Inside a robot's cast aluminium wrist, a short shaft passes the drive from a spur gear to a mitre gear. This part holds the shaft's bearings.

Distances in mm along the shaft, from the point where its axis crosses that of the driven shaft.
- Shaft: 10 mm, up to 5,000 rpm, in ball bearings 10 × 19 × 5, at 21 to 26 and 48 to 53. Their outer rings must slide in.
- Wrist: bore of 32 mm, widened to 39 mm over the last 3 mm before its flat face at 53. The casting is only 50 mm across at that face.
- A cover lies on that face, with a 36 mm hole round the spur gear. On one side the hole opens into the room of the idler gear that drives it, of 19 mm radius about a centre 32 mm away.
- Tooth forces of about 125 N at the mitre gear and 95 N at the spur gear.
- The part must not creep outward or turn.
- 1,500 a year.

At the face only 5.5 mm of casting surrounds the widened bore, and the cover lies on most of it, so there is no room for a ring of screw heads. The housing is held by its fit and its shape instead: a 32.04 mm body is pressed into the 32 mm bore, and a collar of 38.6 mm, 3 mm thick, drops into the widened mouth. The cover's hole is 36 mm, so its rim overlaps the collar by 1.3 mm, all round but for about 65° toward the idler gear, and traps it.

C45 turned from bar keeps the bearing seats true under the press fit, with a wall of 6.5 mm round them. The part is 32 mm long, from 21 to 53 mm.

Each end is bored to 19.02 mm for 5 mm, so the bearings slide in by hand. The rib between them, with a 16.5 mm bore, keeps them 22 mm apart and clears the shaft.

The model, in CadQuery:

```python
"""Lay shaft housing. z runs along the shaft toward the collar; z = 0 is the end by the mitre gear, at 21 mm in the brief."""

import cadquery as cq

EDGE = 0.3
DRIVE_FIT = 0.04
SLIP = 0.02
HEAD_Y = (-42, 37)
WRIST_GAP = 3
CHEEK_Y = (HEAD_Y[1] + WRIST_GAP, 53)
CARTRIDGE_D = 32
LAY_COLLAR = 39
TWIST_MITRE_BACK = 21  # back of its shim: from the apex
BEARING = {"6800": (10, 19, 5)}
CARTRIDGE_SEAT = BEARING["6800"][1] + SLIP

CARTRIDGE_L = CHEEK_Y[1] - TWIST_MITRE_BACK
SEAT_DEPTH = BEARING["6800"][2]
BORE_D = 16.5
COLLAR_T = 3

collar = (
    cq.Workplane("XY", origin=(0, 0, CARTRIDGE_L - COLLAR_T))
    .circle((LAY_COLLAR - 0.4) / 2)
    .extrude(COLLAR_T)
    .edges("%CIRCLE")
    .chamfer(EDGE)
)
seat = cq.Workplane("XY").circle(CARTRIDGE_SEAT / 2).extrude(SEAT_DEPTH)
bore = cq.Workplane("XY").circle(BORE_D / 2).extrude(CARTRIDGE_L)

housing = (
    cq.Workplane("XY")
    .circle((CARTRIDGE_D + DRIVE_FIT) / 2)
    .extrude(CARTRIDGE_L - COLLAR_T)
    .faces("<Z")
    .edges()
    .chamfer(EDGE)
    .union(collar)
    .cut(bore)
    .cut(seat)
    .cut(seat.translate((0, 0, CARTRIDGE_L - SEAT_DEPTH)))
)

# both ends of the middle bore, then the mouths of the bearing seats
housing = housing.edges("%CIRCLE").edges(cq.selectors.RadiusNthSelector(0)).chamfer(EDGE)
result = housing.faces("<Z or >Z").edges("%CIRCLE").edges(cq.selectors.RadiusNthSelector(0)).chamfer(EDGE)
```
